The liquid tank of a spraying drone drains through a spigot at its lowest point. We need the piece that closes this spigot and connects a hose elbow; it is taken off by hand for cleaning.

Heights count up from the spigot's lower end. Its outside thread, 38 mm with 2 mm pitch, runs from 4 to 14 mm, where the tank begins. The first 3 mm are plain, 35.4 mm across. A flat rubber ring, 29 x 35.6 mm and 3 mm thick, seals against the end face and should be squeezed by about 15 per cent.

The elbow screws in from below, on the same axis. It has a G1/4 thread 7 mm long and a 17 mm hexagon with its own sealing ring.

The pump's suction is only 0.02 bar. Crop chemicals stand in it all day, and hands are wet or gloved. Our moulders have no unscrewing cores. Make 400 a year.

PP resists most crop chemicals and moulds well. As the tool can't unscrew, the part is moulded with a plain bore. The 38 x 2 thread is then cut on a lathe, and the G1/4 port tapped in a jig.

Inside, the first 3.2 mm above the floor stay at the thread's core diameter. This pocket centres the 3 mm seal and gives the thread tool room to run out. With the seal squeezed to 2.55 mm, 6.4 mm of thread engage, about three turns. The rim then ends 3.5 mm short of the tank, so the nut always closes on the seal.

The port needs 7 mm of depth, but a solid base that thick would sink. So the port has its own boss, with a ring-shaped groove around it that leaves a 3.4 mm floor. The boss is 20 mm across at its end and gives the elbow's ring a flat face.

Twelve ribs round the 45 mm body give wet fingers a hold.

CAD program (FreeCAD, mm):

```python
"""Outlet nut. On the tank's 38 x 2 spigot, with a G1/4 port for the elbow.
Here z = 0 is the floor under the seal, 2.55 mm below the spigot's lower end when the nut is closed."""

import FreeCAD as App
import Part
from FreeCAD import Vector

NUT_RUN_OUT = 3.2
OUTLET_D = 38
OUTLET_PITCH = 2
NUT_D = 46
NUT_H = 13

Z = Vector(0, 0, 1)


def rod(d, start, end, d2):
    """A pin between two points, tapering from d to d2."""
    run = end - start
    pin = Part.makeCone(d / 2, d2 / 2, run.Length)
    # The cone's seam lies inside the nut's wall
    pin.Placement = App.Placement(start, App.Rotation(Z, run) * App.Rotation(Z, 82))
    return pin


def spun(outline):
    """A half section of (radius, height) points, revolved about the z axis."""
    points = [Vector(r, 0, z) for r, z in outline]
    section = Part.Face(Part.makePolygon(points + points[:1]))
    return section.revolve(Vector(0, 0, 0), Z, 360)


def minor(d, pitch):
    """The bore of an inside thread."""
    return round(d - 1.0825 * pitch, 2)


NUT_BORE = minor(OUTLET_D, OUTLET_PITCH)
NUT_BASE = 7
ELBOW_THREAD = (13.16, 1.337)

r, port = NUT_D / 2, ELBOW_THREAD[0] / 2
nut = spun([(port, -NUT_BASE), (port + 3.6, -NUT_BASE), (port + 4, -3.4), (r - 5, -3.4), (r - 4.6, -NUT_BASE), (r - 2, -NUT_BASE), (r - 0.8, 1.2 - NUT_BASE), (r - 0.5, NUT_H), (OUTLET_D / 2, NUT_H), (OUTLET_D / 2, NUT_RUN_OUT),
            (NUT_BORE / 2, NUT_RUN_OUT), (NUT_BORE / 2, 0), (port, 0)])
rib = rod(1.8, Vector(r - 1, 0, 0), Vector(r - 0.8, 0, NUT_H), d2=2.2)
ribs = [rib.rotated(Vector(0, 0, 0), Z, angle) for angle in range(0, 360, 30)]

result = nut.multiFuse(ribs).removeSplitter()
Part.show(result)
```
